A laser scanner turns on top of a cleaning robot, and this is the roof that shields it from knocks. Start from the centre of the level base on which the scanner stands. Four tubular pillars, 5 mm across and 34 high, rise at 22.5 mm to each side in both directions. M2.5 screws come up through them and reach 4 mm past their tops. The scanner's head is 42 across and ends 32 up; it looks out sideways between the pillars. The base below is 63 square. People grab the roof or bump into it, so allow 100 N sideways. It is wiped with cleaning agents. 2,500 are made a year.

The screws must end inside the roof, so it needs threads that last and no holes on top. A solid plate of 6061-T6, 7 mm thick, gives both. Each hole is drilled 5.6 mm deep and tapped to 4.8, which takes the 4 mm of screw. The drill's point goes 0.6 mm deeper, and leaves 0.8 mm of metal above.

The 100 N act half a thickness above the pillars. Tipping then pulls on each of two screws with 100 × 37.5 / 45 / 2 = 42 N. The pillars have no braces, so each also sways under 25 N. If its foot gives, its top must hold 25 × 34 = 850 N mm, and the screw does so over half the pillar's width, with 850 / 2.5 = 340 N. Together that is 382 N. A stainless M2.5 of class A2-70 yields at 450 × 3.39 = 1,526 N, so it holds.

The plate is 60 mm square with 16 mm corners, so every pillar stands 1.5 mm inside its outline. The upper edge is rounded by 2 mm, since hands will hold it. Fingers also close round the lower edge, which milling alone would leave sharp, so it has a 0.5 mm chamfer. The pillars still bear on the plate fully, with 1 mm to spare. It is milled from flat bar in two set-ups, as a casting die would not pay for so plain a piece, and anodised against cleaning agents.

The model, in FreeCAD:

```python
"""Pod cap. z = 0 is its underside, which lies on the pillars, 34 above the scanner's base."""

import FreeCAD as App
import Part
from FreeCAD import Vector

POD_SIDE = 60
PILLAR_X = 22.5
CAP_T = 7
CAP_THREAD = (4.8, 5.6)


def edges_at(shape, z):
    return [e for e in shape.Edges if abs(e.CenterOfMass.z - z) < 1e-4]


PILLARS = [(a * PILLAR_X, b * PILLAR_X) for a in (-1, 1) for b in (-1, 1)]

cap = Part.makeBox(POD_SIDE, POD_SIDE, CAP_T, Vector(-POD_SIDE / 2, -POD_SIDE / 2, 0))
cap = cap.makeFillet(16, edges_at(cap, CAP_T / 2))
cap = cap.makeFillet(2, edges_at(cap, CAP_T))
cap = cap.makeChamfer(0.5, edges_at(cap, 0))  # fingers close round this edge
for d, depth in zip((2.5, 2.05), CAP_THREAD):
    cap = cap.cut([Part.makeCylinder(d / 2, depth, Vector(x, y, 0)) for x, y in PILLARS])

result = cap
Part.show(result)
```
